Each of 30,000 air cylinders a year has to show its type and pressure rating for as long as it is in use.

- Surface: a flat, hard-anodised aluminium face, 30 mm wide and 46.5 mm long.
- Printed field: 22 x 12 mm, with an unprinted margin all round.
- Surroundings: factory air with some oil mist, -10 to 60 °C, and wiping with a cloth.
- It goes on by hand as the last step, with no tools and no holes in the face, which is a pressure wall.
- It may stand at most 0.3 mm proud.

With holes ruled out, I choose a self-adhesive label. Polyester (PET) withstands oil and the temperature range, where paper would soak and tear. Engraving would save the piece, but it cuts through the anodising.

The label is 26 x 16 mm, which gives the printed field a 2 mm margin on every side. On the face it leaves 7 mm at each side and about 10 mm at each end, so placing it by hand needs no jig. Its corners are rounded to 2 mm, because a sharp corner is the first to lift when the face is wiped.

At 0.1 mm thick it lies well inside the height allowed. A plain outline like this is cut on a steel-rule die, which is cheap to make and replace.

CAD program (CadQuery, mm):

```python
"""Label."""

import cadquery as cq

label_l, label_w, label_r, label_t = 26, 16, 2, 0.1

result = (
    cq.Workplane("XY")
    .rect(label_w, label_l)
    .extrude(label_t)
    .edges("|Z")
    .fillet(label_r)
)
```
